Please design the top of a flameproof transformer tank. It closes the tank over two level side strips and between two end flanges, and must hold a water test at 1.5 MPa.

Take z = 0 on top of the strips and x = 0 at mid-length. The strips' inner edges are 345.5 mm either side of the middle, and they are 100 mm wide. The end flanges' inner faces stand at x = ±903 mm. Their upper openings are arches of radius 440 mm about an axis at z = -264 mm, and their bolts' nuts begin at radius 459 mm. Everything is welded from outside.

A hatch neck, 200 mm square with a bore of 176 mm, stands on the roof at x = 700 mm. Its foot will be cut to your shape. A fitter's hand and spanner must pass. We build 300 a year.

A flat plate over 700 mm would bend heavily at 1.5 MPa, so I make the roof an arch about the flanges' own axis. It then works mostly in tension: with 8 mm of S355 and an inner radius of 444 mm, 1.5 × 444 / 8 = 83 MPa away from the opening.

The outer radius of 452 mm leaves 7 mm for the end seam before the nuts begin. The inner face lies 4 mm outside the flange opening, so the whole edge meets flange steel.

The plate is laser cut, 1,806 mm long, and rolled. Its long edges are then milled level at z = 0, because a rolled edge would otherwise touch the strips along one corner only. They land 357 to 367 mm from the middle, fully on the strips.

The hatch opening is 170 mm square with 18 mm corners, milled after rolling. It is 3 mm smaller than the neck's bore on each side, which leaves room for the neck to sit a little off.

The model, in build123d:

```python
"""Roof. The origin is on the arch's axis, 264 below the top of the strips."""

from build123d import *

TANK_L = 1806  # between the flanges
ARCH_R, ARCH_RISE = 500, 92  # the flange's arches, and their centres from the middle of the tank
SHELL_R, SHELL_T = 452, 8  # roof and floor
WALL_H = 688
STRIP_T = 12
HATCH_X = 700
NECK_R = 18
ROOF_OPENING = 170
SHELL_EDGE = WALL_H / 2 + STRIP_T - ARCH_RISE  # the long edges of roof and floor, from their centre


def rolled_plate():
    """Roof or floor about its own centre, arch upward; the long edges are bevelled to lie on the closing strips."""
    with BuildPart() as shell:
        with BuildSketch(Plane.YZ):
            Circle(SHELL_R)
            Circle(SHELL_R - SHELL_T, mode=Mode.SUBTRACT)
            with Locations((0, SHELL_EDGE)):
                Rectangle(2 * SHELL_R, SHELL_R, align=(Align.CENTER, Align.MIN), mode=Mode.INTERSECT)
        extrude(amount=TANK_L / 2, both=True)
    return shell.part


with BuildPart() as roof:
    add(rolled_plate())
    with BuildSketch():
        with Locations((HATCH_X, 0)):
            RectangleRounded(ROOF_OPENING, ROOF_OPENING, NECK_R)
    extrude(amount=ARCH_R, mode=Mode.SUBTRACT)

result = roof.part
```
